This is the turning forearm of a 200 kg welding robot: it carries the wrist and lets a 24 mm cable hose pass along its axis. Distances are along that axis from the elbow's centre line, forward positive, in mm. Taper roller bearings sit at 177 to 209 (bore 130) and −200 to −175 (bore 100), with a 12 mm setting ring in front of the rear one. Behind it come a gear of bore 95, 50 long, with a 25 mm key, and an M90 × 2 nut 18 long. Lip seals run on 150 at 216 to 231 and on 85 near −304. The housing round the shaft narrows to 116 between the bearings and ends at 232; a fixed cable guide, 58 across, reaches into the shaft's bore from −314 to −254. At the axis's zero a 4 mm gauge hole in the rim at 244 lines up with one in the housing. The wrist's face lies at 670: pilot 130, twelve M12 threads on 210, screwed from behind, and an 8 mm pin midway between two of them. Bending at the front bearing reaches 4 kN·m from weight, and about 11 kN·m in a stop, when the elbow's drive gives its peak of 12.25 kN·m; torque reaches 2.5 kN·m at peak. A hose clamp at 410 must be reachable. 400 a year.

Bending stiffness with a free middle calls for a tube, and the many steps for bearings, gear and seals call for a thick-walled shaft end. One cored casting in ductile iron gives both, turned from both ends.

Ahead of the bearings the tube is 180 mm across with walls of 11 to 12 mm, necking to 158 before the wrist. Behind the front bearing the shaft is 108 mm with a bore of about 68 at its weakest place. There 3 kN·m remain, which makes 29 MPa, and in a stop 8.3 kN·m, which makes 80 MPa. That is a third of the iron's yield of about 250 MPa, so stiffness rather than strength sets the sizes.

The nut clamps gear, rear bearing and setting ring against one shoulder; grinding the ring sets the bearings' preload.

The wrist screws sit on a 105 mm radius, 15 mm outside the tube, so a straight 30 mm socket reaches them from behind. A flat with an oblong window at 410 gives access to the clamp, whose thread is in a boss on the opposite wall.

CAD program (build123d, mm):

```python
"""Forearm."""

import math
from dataclasses import dataclass, replace
from functools import cache
from build123d import *

PRINT = 30         # how far a core stands out of its casting; the bore's core has twice this at each end
TIGHT = 0.05       # of a press fit
LEAD = 0.8         # lead-in chamfer
PITCH = {3: 0.5, 4: 0.7, 5: 0.8, 6: 1, 8: 1.25, 10: 1.5, 12: 1.75, 16: 2, 20: 2.5, 24: 3}
CLEAR = {3: 3.4, 4: 4.5, 5: 5.5, 6: 6.6, 8: 9, 10: 11, 12: 13.5, 16: 17.5, 24: 26}
SPOT = {4: 9, 5: 10, 6: 12, 8: 15, 10: 18, 12: 22, 16: 28}
KEYS = {5: (5, 2, 2.3), 6: (6, 2.5, 2.8), 8: (7, 3, 3.3), 10: (8, 3, 3.3), 25: (14, 5, 5.4)}      # DIN 6885, by width: height, how far it stands out, depth in the hub
X, Y, Z = Vector(1, 0, 0), Vector(0, 1, 0), Vector(0, 0, 1)


def level(z):
    """The plane at that height; its sketch axes are x and y."""
    return Plane.XY.offset(z)


def front(x):
    """The plane at that x; its sketch axes are y and z."""
    return Plane.YZ.offset(x)


def facing(at, way):
    """The place at a point whose z runs along way."""
    return Plane(at, x_dir=Y if abs(way.X) > 0.99 else (X - way * way.X).normalized(), z_dir=way).location


def polar(r, angle, centre=(0, 0)):
    return centre[0] + r * math.cos(math.radians(angle)), centre[1] + r * math.sin(math.radians(angle))


def spots(plane, points):
    return [plane.from_local_coords(tuple(p)) for p in points]


def ring(plane, d, count, start=0.0, centre=(0, 0)):
    return spots(plane, [polar(d / 2, start + 360 * k / count, centre) for k in range(count)])


def grid(us, vs):
    return [(u, v) for u in us for v in vs]


def belt_edges(circles, inset=0.0):
    """The arcs and lines of a belt laid anticlockwise round circles (u, v, r); a negative r is a hollow, 0 a sharp corner."""
    rims = [(Vector(u, v), r - inset) for u, v, r in circles]
    normals = [math.atan2((b - a).Y, (b - a).X) - math.acos((p - q) / (b - a).length) for (a, p), (b, q) in zip(rims, rims[1:] + rims[:1])]
    on = lambda rim, t: rim[0] + Vector(math.cos(t), math.sin(t)) * rim[1]
    edges = []
    for k, rim in enumerate(rims):
        first, last = normals[k - 1], normals[k]
        turn = (last - first) % math.tau if rim[1] > 0 else -((first - last) % math.tau)
        if rim[1]:
            edges.append(Edge.make_three_point_arc(on(rim, first), on(rim, first + turn / 2), on(rim, last)))
        edges.append(Edge.make_line(on(rim, last), on(rims[(k + 1) % len(rims)], last)))
    return edges


def belt(circles, inset=0.0):
    return Face(Wire(belt_edges(circles, inset)))


def corners(points):
    """The circles that round a polygon's corners (u, v) or (u, v, radius)."""
    if sum(a[0] * b[1] - a[1] * b[0] for a, b in zip(points, points[1:] + points[:1])) < 0:
        points = points[::-1]
    circles = []
    for before, here, after in zip(points[-1:] + points[:-1], points, points[1:] + points[:1]):
        p, r = Vector(here[:2]), here[2] if len(here) > 2 else 0
        a, b = (Vector(before[:2]) - p).normalized(), (Vector(after[:2]) - p).normalized()
        centre = p + (a + b) * (r / abs(a.cross(b).Z)) if r else p
        circles.append((centre.X, centre.Y, math.copysign(r, b.cross(a).Z)))
    return circles


def outline(points):
    return belt(corners(list(points)))


def oblong(u0, u1, v0, v1, r=0):
    return [(u0, v0, r), (u1, v0, r), (u1, v1, r), (u0, v1, r)]


def section(points):
    """Half the section of a round piece about z, from (r, z) corners."""
    return Plane.XZ * outline(points)


def disc(plane, d, centre=(0, 0)):
    return plane * Pos(*centre) * Face(Wire.make_circle(d / 2))


def turned(way, place):
    return (place * Pos(way)).position - place.position


def point(place, *at):
    return (place * Pos(*at)).position


@dataclass
class Holes:
    """Holes from points on a face that looks along way. kind: drill, ream, tap, or spot (a flat seat at the points, cut down from depth above)."""
    points: list
    way: Vector
    d: float
    depth: float
    kind: str = "drill"
    through: bool = False
    fine: float = 0
    pointed: bool = False

    @property
    def pitch(self):
        return self.fine or PITCH[self.d]

    def at(self, place):
        return replace(self, points=[point(place, p) for p in self.points], way=turned(self.way, place))

    def threads(self):
        return [{"male": False, "d": self.d, "pitch": self.pitch, "from": p, "to": p - self.way * self.depth} for p in self.points]

    def cutters(self):
        r, h = self.d / 2, self.depth
        wall = [(r, h), (r, 0)] if self.kind == "spot" else [(r, 0), (r, -h)]
        if self.kind == "tap" and not self.through:
            wall += [(r - self.pitch / 2, -h), (r - self.pitch / 2, -h - 2 * self.pitch)]
        if self.kind == "ream" and not self.through:
            wall[-1:] = [(r, -h - 0.5 * self.pointed), (r - 0.15, -h - 0.5 * self.pointed), (r - 0.15, -h - 1)]
        tool = Solid.revolve(section([(0, wall[0][1]), *wall, (0, wall[-1][1] - self.pointed * wall[-1][0] / math.tan(math.radians(59)))]), 360, Axis.Z)
        return [facing(p, self.way) * tool for p in self.points]


@dataclass
class Flat:
    """A flat cut: everything above that face, up to height along way."""
    face: Face
    way: Vector
    height: float

    def cutters(self):
        return [Solid.extrude(self.face, self.way * self.height)]


@dataclass
class Bolts:
    """Socket screws through points on a joint's face; way points to their heads, which bear grip above it."""
    points: list
    way: Vector
    size: int
    grip: float
    length: int

    @property
    def name(self):
        return f"Screw M{self.size}x{self.length}"

    def at(self, place):
        return replace(self, points=[point(place, p) for p in self.points], way=turned(self.way, place))

    @property
    def heads(self):
        return [p + self.way * self.grip for p in self.points]

    def holes(self):
        return Holes(self.heads, self.way, CLEAR[self.size], self.grip, through=True)

    def holes_from_joint(self):
        return Holes(self.points, -self.way, CLEAR[self.size], self.grip, through=True)

    def seats(self, depth):
        return Holes(self.heads, self.way, SPOT[self.size], depth, "spot")

    def taps(self, through=0, spare=2):
        """Through a wall of that thickness, or blind and so many pitches past the tip."""
        return Holes(self.points, self.way, self.size, through or self.length - self.grip + spare * PITCH[self.size], "tap", bool(through))


@dataclass
class Dowels:
    """Locating pins through points on a joint's face, half in each piece."""
    points: list
    way: Vector
    d: int
    length: int

    def at(self, place):
        return replace(self, points=[point(place, p) for p in self.points], way=turned(self.way, place))

    def holes(self, sign=1):
        return Holes(self.points, self.way * sign, self.d, self.length / 2 + 0.5, "ream")


def zero_mark(at, way):
    """A reamed hole in a link's rim. At the zero of an axis it lies in line with its mate on the next link, and the mastering gauge goes into both"""
    return Holes([Vector(at) + way], way, 4, 6, "ream", pointed=True)


def machine(cuts):
    """Takes the cuts off the part that is being built, one after another."""
    for cut in cuts:
        add(cut.cutters(), mode=Mode.SUBTRACT, clean=False)


def pilot_r(d):
    """The radius of a pilot that slips into a milled seat of that diameter."""
    return (d - round(0.07 + d / 4000, 2)) / 2


@dataclass(frozen=True)
class Gear:
    """A spur gear from z = 0 to width, with a tooth on +x; a hub (d, length) stands above it."""
    module: float
    teeth: int
    width: int
    bore: float
    key: int = 0
    hub: tuple = ()
    backlash: float = 0.12

    @property
    def r(self):
        return self.module * self.teeth / 2

    @property
    def length(self):
        return self.width + (self.hub[1] if self.hub else 0)

    def bore_wall(self, stock=0.0):
        """By rising z; a keyed bore has a lead-in at each end."""
        r = self.bore / 2
        return [(r + LEAD, 0), (r - stock, LEAD + stock), (r - stock, self.length - LEAD - stock), (r + LEAD, self.length)] if self.key else [(r, 0), (r, self.length)]


WHEEL_4 = Gear(3, 76, 42, 95, 25, (112, 8), 0.06)
CABLE_CLAMPS = {"Base cable clamp": (78, 60), "Cable clamp": (36, 70), "Forearm cable clamp": (24, 62), "Wrist cable clamp": (16, 28)}      # bore, and height of its middle
CLAMP_STUD = Bolts([Vector()], Z, 10, 11, 25)


def make_turned(profile, cuts=()):
    with BuildPart() as part:
        revolve(section(profile), Axis.Z)
        machine(cuts)
    return part.part


BARREL_R = 106
NOSE_X = 232
CASE_X = -290
GEAR_ROOM_X = -200
FRONT_BEARING, REAR_BEARING, FRONT_SEAL, REAR_SEAL = (130, 180, 32), (100, 140, 25), (150, 180, 15), (85, 110, 12)
FRONT_BEARING_X = NOSE_X - 55
GEAR_COVER_T = 24
TUBE_R, NECK_R, WRIST_R, WRIST_FACE, WRIST_FLANGE_T, WRIST_PILOT = 90, 79, 116, 670, 22, 130
WRIST_CIRCLE, WRIST_CHAMFER = 210, 2      # the screws stand 15 outside the tube, so that a straight socket of 30 reaches them from behind
SHAFT_END, SHAFT_BORE, NUT_Z, NUT = CASE_X - GEAR_COVER_T + 2, 64, GEAR_ROOM_X - WHEEL_4.length, (90, 120, 18)
WRIST_BOLTS = Bolts(ring(level(WRIST_FACE), WRIST_CIRCLE, 12), -Z, 12, WRIST_FLANGE_T, 45)
WRIST_DOWEL = Dowels(ring(level(WRIST_FACE), WRIST_CIRCLE, 1, 15), Z, 8, 20)
HATCH_Z, HATCH_X, HATCH_T = 410, -81, 5
HATCH_WINDOW = [(0, HATCH_Z - 36, 26), (0, HATCH_Z + 36, 26)]
HATCH_BOLTS = Bolts(spots(front(HATCH_X), grid((-16, 16), (HATCH_Z - 72, HATCH_Z + 72))), -X, 5, HATCH_T, 16)
WHEEL_SEAT_R = (WHEEL_4.bore + TIGHT) / 2
SETTING_RING, SETTING_RING_Z = (REAR_BEARING[0] + 0.2, 110, 12), GEAR_ROOM_X + REAR_BEARING[2]
SHAFT_SHOULDER, SHAFT_R = SETTING_RING_Z + SETTING_RING[2], 54
FOREARM_SHAFT = [(REAR_SEAL[0] / 2 - 1.5, SHAFT_END), (REAR_SEAL[0] / 2, SHAFT_END + 3), (REAR_SEAL[0] / 2, NUT_Z - 22), (NUT[0] / 2, NUT_Z - 19), (NUT[0] / 2, NUT_Z - 2), (43.5, NUT_Z - 2), (43.5, NUT_Z + 2),
                 (WHEEL_SEAT_R, NUT_Z + 2), (WHEEL_SEAT_R, GEAR_ROOM_X + 1), (REAR_BEARING[0] / 2, GEAR_ROOM_X + 3), (REAR_BEARING[0] / 2, SHAFT_SHOULDER), (SHAFT_R, SHAFT_SHOULDER), (SHAFT_R, 100),
                 (64, 160), ((FRONT_BEARING[0] + TIGHT) / 2, 172), ((FRONT_BEARING[0] + TIGHT) / 2, FRONT_BEARING_X + FRONT_BEARING[2]), (72, FRONT_BEARING_X + FRONT_BEARING[2]), (FRONT_SEAL[0] / 2, NOSE_X - 18),
                 (FRONT_SEAL[0] / 2, NOSE_X + 3), (BARREL_R - 2, NOSE_X + 3)]
FOREARM_TUBE = [(BARREL_R - 2, 256, 10), (98, 266, 30), (TUBE_R, 330, 200), (TUBE_R, 505, 60), (NECK_R, 545, 60), (NECK_R, WRIST_FACE - WRIST_FLANGE_T - 14)]
FOREARM_FLANGE = [(NECK_R + 5, WRIST_FACE - WRIST_FLANGE_T - 8), (NECK_R + 5, WRIST_FACE - WRIST_FLANGE_T), (WRIST_R - WRIST_CHAMFER, WRIST_FACE - WRIST_FLANGE_T), (WRIST_R, WRIST_FACE - WRIST_FLANGE_T + WRIST_CHAMFER),
                  (WRIST_R, WRIST_FACE), (pilot_r(WRIST_PILOT), WRIST_FACE), (pilot_r(WRIST_PILOT), WRIST_FACE + 5), (WRIST_PILOT / 2 - 1, WRIST_FACE + 6)]
FOREARM_SECTION = [(0, SHAFT_END), *FOREARM_SHAFT, *FOREARM_TUBE, *FOREARM_FLANGE, (0, FOREARM_FLANGE[-1][1])]
FOREARM_KEY = (WHEEL_4.key, 45, KEYS[WHEEL_4.key][0])      # width, length, height
FOREARM_KEY_AT = Plane((WHEEL_4.bore / 2 + KEYS[WHEEL_4.key][1] - FOREARM_KEY[2], 0, NUT_Z + 26), x_dir=Z, z_dir=X).location
FOREARM_CLAMP = Plane((CABLE_CLAMPS["Forearm cable clamp"][1], 0, HATCH_Z), x_dir=Z, z_dir=-X).location
FOREARM_JIG = [WRIST_BOLTS.holes_from_joint(), CLAMP_STUD.at(FOREARM_CLAMP).taps(), replace(WRIST_DOWEL.holes(), pointed=True), zero_mark((BARREL_R - 2, 0, NOSE_X + 12), X)]
FOREARM_CUTS = [Flat(front(HATCH_X) * outline(oblong(-70, 70, HATCH_Z - 90, HATCH_Z + 90, 11)), -X, 14), HATCH_BOLTS.taps(17),
                Flat(FOREARM_KEY_AT * belt([(s * (FOREARM_KEY[1] - FOREARM_KEY[0]) / 2, 0, FOREARM_KEY[0] / 2) for s in (-1, 1)]), X, FOREARM_KEY[2])]


@cache
def forearm_cores():
    r = SHAFT_BORE / 2
    with BuildPart() as bore:
        revolve(section([(0, SHAFT_END - 2 * PRINT), (r, SHAFT_END - 2 * PRINT), (r, 90, 40), (50, 170, 40), (56, 245, 20), (TUBE_R - 11, 285, 20), (TUBE_R - 12, 500, 40), (NECK_R - 12, 540, 40), (NECK_R - 12, 620, 20),
                         (54, 645, 20), (54, WRIST_FACE + 2 * PRINT), (0, WRIST_FACE + 2 * PRINT)]), Axis.Z)
        extrude(front(HATCH_X + 17) * outline(oblong(-80, 80, HATCH_Z - 100, HATCH_Z + 100)), 40, -X, mode=Mode.SUBTRACT)
        extrude(front(-50) * belt(HATCH_WINDOW), 70, -X)
        loft([FOREARM_CLAMP * disc(level(z), d) for z, d in ((0, 24), (-20, 32))], mode=Mode.SUBTRACT)
    return [bore.part]


body = make_turned(FOREARM_SECTION)
cores = forearm_cores()
cuts = FOREARM_CUTS + FOREARM_JIG

with BuildPart() as part:
    add(body)
    for core in cores:
        add(core, mode=Mode.SUBTRACT, clean=False)
    machine(cuts)

result = part.part
```
